Three spur gears run in grease on the flat cheek of a robot's wrist, and need a removable cover.

Origin: the wrist's tilt axis on the cheek face; x toward the tool, z across, heights outward. The cheek spans x −59 to 124 and z ±69 at its widest. It has six M5 threads, 12 deep, at (x, z) −46, ±22; 3, ±53; 92, ±44. A nitrile gasket lies on it, held to 0.8 by spacer rings round the screws. The outer ring of a bearing lies flush in the cheek round 0, 0, 85 across and about 79 inside. Its press fit eases as the aluminium warms, so the cover must keep it from creeping out.

Gears 48 across stand at 0, 0 and 87, 0, and one 60 across at 43.5, 26.6. Their teeth reach a height of 13.2, but end screws on the first two reach 21. Grease goes in and out through two M10 x 1 plugs with 8 mm threads.

The cover carries no drive load, only knocks, splashes and the push of that ring. Quantity: 600 yearly.

This is a shallow lid with an irregular outline, and it rides on the wrist, where weight counts. An A356 sand casting, hardened to T6, gives that shape with little machining: the joint face, the holes, the ports and the gate pad. Straight walls in the room would tear the sand, so they lean in by 1.2 degrees from the joint face to the roof, about 0.5 mm, which still leaves the teeth more than 2.5 mm.

The outline follows the cheek, so nothing overhangs. The cover is 28 high. Its room is 23 deep, and with the gasket that leaves about 3 mm over the end screws. The roof is 5 thick. Round 0, 0 the room's edge stays about 39 from the axis, so that the rim laps the bearing's ring by 3 mm along its back half.

Five millimetres would hold too little thread for the grease plugs. Two bosses therefore hang 5 lower inside, at x 28 and 60 on the side away from the idler, where they still clear the teeth.

The M5 screws sit in deep counterbores with 10 mm of metal under their heads. That keeps them short and out of harm's way. A 7 mm chamfer round the top edge lets the cover glance off obstacles.

CAD program (build123d, mm):

```python
"""Side cover. Heights run along y, and the joint face lies at y = 68, not 0."""

import math
from collections import namedtuple
from functools import cache
from build123d import *

STOCK = 3                   # on the machined faces of castings
DRAFT = 1.2                 # degrees, on cast walls
LEAD = 0.5                  # lead-in chamfer
RAMP = 20                   # degrees, on the lead-ins of seals, and of bearings that go in blind
PITCH = {3: 0.5, 4: 0.7, 5: 0.8, 6: 1, 8: 1.25, 10: 1.5, 12: 1.75, 14: 2, 16: 2, 20: 2.5}
CLEAR = {3: 3.4, 4: 4.5, 5: 5.5, 6: 6.6, 8: 9, 10: 11, 12: 13.5, 14: 15.5, 16: 17.5, 20: 22}
CUT = Mode.SUBTRACT


def plane(side, level, at=(0, 0)):
    """The face that looks toward side, at that coordinate. at: (y, z), (x, z) or (x, y)."""
    k = "XYZ".index(side[1])
    origin, normal = [*at[:k], level, *at[k:]], [0, 0, 0]
    normal[k] = int(side[0] + "1")
    return Plane(tuple(origin), x_dir=(0, 1, 0) if k == 0 else (1, 0, 0), z_dir=tuple(normal))


def outline(corners, on=Plane.XY):
    """A face through corners (u, v) or (u, v, radius)."""
    if sum(a[0] * b[1] - a[1] * b[0] for a, b in zip(corners, [*corners[1:], corners[0]])) < 0:
        corners = corners[::-1]
    face = Face(Wire.make_polygon([c[:2] for c in corners]))
    for u, v, radius in (c for c in corners if len(c) == 3 and c[2]):
        face = face.fillet_2d(radius, [face.vertices().sort_by_distance((u, v, 0))[0]])
    return on * face


def rect(u0, u1, v0, v1, radius=0):
    return [(u0, v0, radius), (u1, v0, radius), (u1, v1, radius), (u0, v1, radius)]


def mirrored(corners):
    return corners + [(c[0], -c[1], *c[2:]) for c in corners[::-1]]


def section(axis, level, corners):
    return outline(corners, plane({"X": "+X", "Y": "-Y", "Z": "+Z"}[axis], level))


def prism(axis, start, end, corners):
    return Solid.extrude(section(axis, start, corners), plane("+" + axis, 0).z_dir * (end - start))


def spun(axis, corners, at=(0, 0)):
    """A body of revolution through corners (radius, level) or (radius, level, fillet)."""
    return plane("+" + axis, 0, at) * Solid.revolve(outline(corners, Plane.XZ), 360, Axis.Z)


def flare(length):
    return length * math.tan(math.radians(RAMP))


def groove(inner, outer, start, end):
    return spun("Z", rect(inner / 2, outer / 2, start, end))


Seat = namedtuple("Seat", "name side level d depth cored at fit over ramp", defaults=(0, 0, (0, 0), False, STOCK, 0))
Flat = namedtuple("Flat", "name side level u0 u1 v0 v1 over corner", defaults=(STOCK, 9))
Gland = namedtuple("Gland", "name side level d width depth at")
Holes = namedtuple("Holes", "name side level spots d depth thread pitch sunk ream over", defaults=(0, 0, None, False, 0))


def tapped(name, side, level, spots, size, thread, depth=None, pitch=None, sunk=None):
    pitch = pitch or PITCH[size]
    return Holes(name, side, level, spots, size, depth or thread + 2 * pitch, thread, pitch, sunk)


def drilled(name, side, level, spots, size, depth, sunk=None, over=0):
    """Clearance holes. sunk: a counterbore (diameter, depth)."""
    return Holes(name, side, level, spots, CLEAR[size], depth, sunk=sunk, over=over)


def grease_port(side, level, spots, depth, sunk=None):
    return tapped("grease port", side, level, spots, 10, 10 + (sunk[1] if sunk else 0), depth, 1, sunk)


def cutters(feature):
    """The room that a machined feature takes away."""
    f = feature
    if isinstance(f, Flat):
        return [prism(f.side[1], f.level, f.level + int(f.side[0] + "1") * (f.over + 1), rect(f.u0, f.u1, f.v0, f.v1, f.corner))]
    if isinstance(f, Gland):
        return [plane(f.side, f.level, f.at) * groove(f.d - f.width, f.d + f.width, -f.depth, 1)]
    if isinstance(f, Seat):
        r, top = f.d / 2, f.over + 1
        lead, rim = (f.ramp, r + flare(f.ramp)) if f.ramp else (LEAD, r + LEAD)
        mouth = [(r, -lead), (rim, 0), (rim, 0.2), (0, 0.2)] if f.fit else [(r, top), (0, top)]
        return [plane(f.side, f.level, f.at) * spun("Z", [(0, -f.depth), (r, -f.depth), *mouth])]
    r, top = (f.d - f.pitch) / 2, f.over + 0.5
    corners = [(0, -f.depth - 0.6 * r), (r, -f.depth)]
    if f.thread:
        corners += [(r, -f.thread), (f.d / 2, -f.thread)]
    if f.sunk:
        corners += [(f.d / 2, -f.sunk[1]), (f.sunk[0] / 2, -f.sunk[1])]
    hole = spun("Z", [*corners, (corners[-1][0], top), (0, top)])
    return [plane(f.side, f.level, at) * hole for at in f.spots]


def machined(blank, features, slanted=()):
    """slanted: pairs of a frame and the features that stand in it."""
    with BuildPart() as piece:
        add(blank)
        for feature in features:
            add(cutters(feature), mode=CUT)
        for frame, group in slanted:
            add([frame * room for feature in group for room in cutters(feature)], mode=CUT)
    return piece.part


CHEEK_OUT = 68
SIDE_COVER_TOP = 96
CHEEK_HALF = [(-58, 28, 16), (-30, 57, 16), (43, 69, 30), (100, 53, 16), (123, 32, 12)]
CHEEK = [(-59, 0), *CHEEK_HALF, (124, 0), *mirrored(CHEEK_HALF)[5:]]
CHEEK_ROOM = mirrored([(114, 20, 18), (82, 35, 6), (66, 60, 22), (22, 60, 20), (8, 39, 6), (-39, 39, 38)])
CHEEK_SPOTS = mirrored([(-46, 22), (3, 53), (92, 44)])
SIDE_COVER_HOLES = drilled("cover screws", "+Y", SIDE_COVER_TOP, CHEEK_SPOTS, 5, 29, (10, 18))
SIDE_COVER_PORT = grease_port("+Y", SIDE_COVER_TOP, [(28, -26), (60, -24)], 14, (16, 2))
SIDE_COVER_CUTS = [Flat("joint face", "-Y", CHEEK_OUT, -70, 135, -80, 80), Flat("gate pad", "-Y", CHEEK_OUT + 18, CHEEK[0][0] - 20, CHEEK[0][0] + 2.6, -40, 40, 18), SIDE_COVER_HOLES, SIDE_COVER_PORT]


@cache
def side_cover_casting():
    with BuildPart() as cover:
        extrude(-section("Y", CHEEK_OUT - STOCK, CHEEK), SIDE_COVER_TOP - CHEEK_OUT + STOCK, taper=DRAFT)
        chamfer(cover.edges().group_by(Axis.Y)[-1], 7)
        add(side_cover_room(), mode=CUT)
    return cover.part


@cache
def side_cover_room():
    with BuildPart() as room:
        extrude(-section("Y", CHEEK_OUT - STOCK, CHEEK_ROOM), SIDE_COVER_TOP - 5 - CHEEK_OUT + STOCK, taper=DRAFT)  # narrower toward the roof, so that it leaves the sand whole
        fillet(room.edges().group_by(Axis.Y)[-1], 4)
        add([spun("Y", [(0, SIDE_COVER_TOP - 10), (9, SIDE_COVER_TOP - 10), (11, SIDE_COVER_TOP), (0, SIDE_COVER_TOP)], at) for at in SIDE_COVER_PORT.spots], mode=CUT)
    return room.part


@cache
def make_side_cover():
    return machined(side_cover_casting(), SIDE_COVER_CUTS)


result = make_side_cover()
```
